Design the lid of a server power supply: top, left side and rear. Datum: left outer face (x), inlet panel (y, rearwards), underside (z).

- Closed box: 86.4 wide, 38.5 high, y −5 to 185.5. It slides in a bay with 0.3 mm a side.
- The base has M3 threads under the top at x/y 81.2/5.5, 81.2/83, 81.2/180 and 48.6/0, and at the left at y/z 6/12 and 180/12. Its left lip fills x 0.8 to 1.6 up to z 4. Its right wall ends at y 184.66 above z 8.3.
- Clear: fan, x 3.8 to 43.8, to y 24.6; spring humps 4.6 wide at x 14.4 and 33.2, y 33 to 40.5; handle hook in the left side, z 13.3 to 24.3, to y −1.8; roof key 4 wide at x 13.2, 5.5 long, 2.5 deep; circuit board below z 7, from x 3, and the liner at its left, from x 2.5.
- Keep the inlet (x 56.7 to 76.5, top z 33.4) from rising.
- Rear: 3 l/s of air, 30 N push.
- Label 70 x 95.

300,000 a year.

At this volume a progressive die pays, so the cover is one piece of 0.8 mm zinc-coated steel with inside radii of 0.8. Screw heads are countersunk flush, because the bay leaves only 0.3 mm.

The left side has threads only at its ends, 174 mm apart. Between them five hooks are lanced from the wall and stepped in by 1.7 mm: wall, lip and 0.1 of play. They reach down behind the base's lip.

A front lip comes down to the inlet's top and traps it. The top is open round the fan and slotted for the spring humps.

The rear wall has 46 holes of 5 mm square, about 1140 mm² in all. Two places are left closed beside the key's notch. Its lower edge ends at z 7.5, above the board, and is folded to a 4 mm channel, which stiffens it against the push. The wall bears on the ends of both side walls.

The label lies in a recess 0.3 deep.

The model, in CadQuery:

```python
"""Cover."""

from math import sqrt

import cadquery as cq

W, H, LENGTH = 86.4, 38.5, 190.5
T, R = 0.8, 0.8  # sheet, inside radius
B = T + R
STEP, STEP_X = 5, 53.6  # the fan's panel stands ahead of the inlet's
REAR = LENGTH - STEP
EAVE = H - T
RELIEF, LAP = 1.2, 0.04  # notch beside a bend; play between lapped sheets
TOP_SCREWS = [(81.2, 5.5), (81.2, 83), (81.2, 180), (48.6, 0)]
SIDE_SCREWS = [(6, 12), (180, 12)]  # y, z in the left wall
LANCES, LANCE_W, LANCE_L, LANCE_ROOT = range(35, 152, 29), 4, 5.5, 7  # hooks of the cover, which reach down behind the base's left lip
LANCE_H = 2 * T + 0.1  # their step: wall, lip and play
HEAD_D = 5.5
HEAD_H = 0.55
LABEL, LABEL_DEPTH = (4, 67, 75, 165), 0.3
KEY_X, KEY_W, KEY_DEPTH = 13.2, 5.5, 6
VENT, VENT_PITCH, VENT_COUNT, VENT_AT = 5, 6.2, (12, 4), (39.5, 23)
GRID_FOOT, CHANNEL, CHANNEL_X = 7.5, 4, (3, 77.4)  # the rear wall's lower edge is folded to a channel
CLIP_W = 4.6
CLIP_PITCH = 18.8
CLIP_SLOT = (32.4, 41)
FAN = 40
FAN_L = 28
SPACER_T = R
FAN_X = 23.8
FAN_Y = T - STEP + SPACER_T
HANDLE_Z = 18.8
CHEEK_H = 11
HOOKS = [(0, 2.2, 3.7, CHEEK_H), (47.6, 49.7, 51.9, 4.4)]  # the handle's two hooks: neck from and to, tip, height
HOOK_T = 2.4
INLET_X, INLET_Z = 66.6, 19.6
RECESS_W = 16.3
RECESS_H = 24.25
INLET_WALL = 1.5
SEAT_W = RECESS_W + 2 * INLET_WALL + 0.5
SEAT_H = RECESS_H + 2 * INLET_WALL + 0.35
X, Y, Z = cq.Vector(1, 0, 0), cq.Vector(0, 1, 0), cq.Vector(0, 0, 1)
CLIPS = [FAN_X + way * CLIP_PITCH / 2 for way in (-1, 1)]
HOOK_WINDOWS = [(HANDLE_Z - high / 2 - 0.2, HANDLE_Z + high / 2 + 0.2) for *_, high in HOOKS]


def level(z):
    return cq.Workplane("XY", origin=(0, 0, z))


def front(y):
    return cq.Workplane("XZ", origin=(0, y, 0))


def side(x):
    return cq.Workplane("YZ", origin=(x, 0, 0))


def span(plane, x0, y0, x1, y1, r=0, depth=T):
    """A rectangular plate by two corners, raised from the workplane."""
    profile = cq.Sketch().rect(abs(x1 - x0), abs(y1 - y0))
    if r:
        profile = profile.vertices().fillet(r)
    return plane.pushPoints([((x0 + x1) / 2, (y0 + y1) / 2)]).placeSketch(profile).extrude(depth)


def fold(corner, run, u, v):
    """The bend along an outside corner of sheet, whose two legs leave along u and v."""
    axis = u.cross(v)
    return (
        cq.Workplane(cq.Plane(cq.Vector(corner) + (u + v) * B, -u, axis))
        .moveTo(R, 0)
        .threePointArc((R / sqrt(2), R / sqrt(2)), (0, R))
        .lineTo(0, B)
        .threePointArc((B / sqrt(2), B / sqrt(2)), (B, 0))
        .close()
        .extrude(run.dot(axis))
    )


jamb = INLET_X - SEAT_W / 2 + 0.2

# top, open round the fan
top = (
    span(level(EAVE), B, B, W, REAR - B)
    .union(span(level(EAVE), B, -STEP, STEP_X, B))
    .cut(span(level(EAVE), FAN_X - FAN / 2 - 0.3, -2 * STEP, FAN_X + FAN / 2 + 0.3, FAN_Y + FAN_L + 0.4, 0.5))
)
for x in CLIPS:
    top = top.cut(span(level(EAVE), x - CLIP_W / 2 - 0.4, CLIP_SLOT[0], x + CLIP_W / 2 + 0.4, CLIP_SLOT[1], 0.4))

# left wall, notched for the handle's hook and for the rear wall
wall = (
    span(side(0), -STEP, 0.3, REAR, H - B)
    .cut(span(side(0), -2 * STEP, HOOK_WINDOWS[0][0], B + HOOK_T - STEP, HOOK_WINDOWS[0][1], 0.4))
    .cut(span(side(0), REAR - T - LAP, GRID_FOOT + T, REAR, H))
)
knee, tip, skew = LANCE_ROOT - LANCE_H, LANCE_ROOT - LANCE_L + LANCE_H * (sqrt(2) - 1), T / 2 * (sqrt(2) - 1)
lance = [
    (0, LANCE_ROOT + skew),
    (0, LANCE_ROOT - skew),
    (LANCE_H, knee - skew),
    (LANCE_H, tip),
    (LANCE_H + T, tip),
    (LANCE_H + T, knee + skew),
    (T, LANCE_ROOT + skew),
]
for y in LANCES:
    wall = wall.cut(span(side(0), y - LANCE_W / 2, LANCE_ROOT - LANCE_L, y + LANCE_W / 2, LANCE_ROOT))
    wall = wall.union(front(y).polyline(lance).close().extrude(LANCE_W / 2, both=True))

cover = top.union(fold((0, -STEP, H), Y * (LENGTH - B), X, -Z)).union(wall)

# the lip that traps the inlet
cover = cover.union(span(front(T), jamb, INLET_Z + SEAT_H / 2, W - T - 0.1, H - B)).union(
    fold((jamb, 0, H), X * (W - T - 0.1 - jamb), Y, -Z)
)

# air inlet
vents = [
    (VENT_AT[0] + (i - (VENT_COUNT[0] - 1) / 2) * VENT_PITCH, VENT_AT[1] + (j - (VENT_COUNT[1] - 1) / 2) * VENT_PITCH)
    for i in range(VENT_COUNT[0])
    for j in range(VENT_COUNT[1])
]
grid = span(front(REAR), 0, GRID_FOOT + B, W, H - B).cut(
    front(REAR)
    .pushPoints([(x, z) for x, z in vents if abs(x - KEY_X) > VENT_PITCH or z < H - KEY_DEPTH - 1])
    .placeSketch(cq.Sketch().rect(VENT, VENT).vertices().fillet(0.4))
    .extrude(T)
)
cover = cover.union(grid).union(fold((B + RELIEF, REAR, H), X * (W - B - RELIEF), -Y, -Z))

# the channel at its foot
run = CHANNEL_X[1] - CHANNEL_X[0]
foot = side(CHANNEL_X[0])
cover = cover.union(span(foot, REAR - CHANNEL + B, GRID_FOOT, REAR - B, GRID_FOOT + T, depth=run))
for y, inward in ((REAR, -Y), (REAR - CHANNEL, Y)):
    cover = cover.union(fold((CHANNEL_X[0], y, GRID_FOOT), X * run, inward, Z))
foot = side(CHANNEL_X[0])
cover = cover.union(
    span(foot, REAR - CHANNEL, GRID_FOOT + B, REAR - CHANNEL + T, GRID_FOOT + CHANNEL, depth=run)
)

# keying notch
cover = cover.cut(cq.Workplane(origin=(KEY_X, REAR, H)).box(KEY_W, 2 * KEY_DEPTH, KEY_DEPTH))

# the label's recess
pan = span(level(-LABEL_DEPTH), *LABEL, r=2, depth=2 * LABEL_DEPTH).faces("<Z").edges().chamfer(LABEL_DEPTH)
cover = cover.union(pan.translate((0, 0, EAVE))).cut(pan.translate((0, 0, H)))

# countersinks
cover = (
    cover.copyWorkplane(level(H))
    .pushPoints(TOP_SCREWS)
    .cskHole(HEAD_D - 2 * HEAD_H, HEAD_D, 90, depth=T)
    .copyWorkplane(cq.Workplane("ZY"))
    .pushPoints([(z, y) for y, z in SIDE_SCREWS])
    .cskHole(HEAD_D - 2 * HEAD_H, HEAD_D, 90, depth=T)
)

result = cover
```
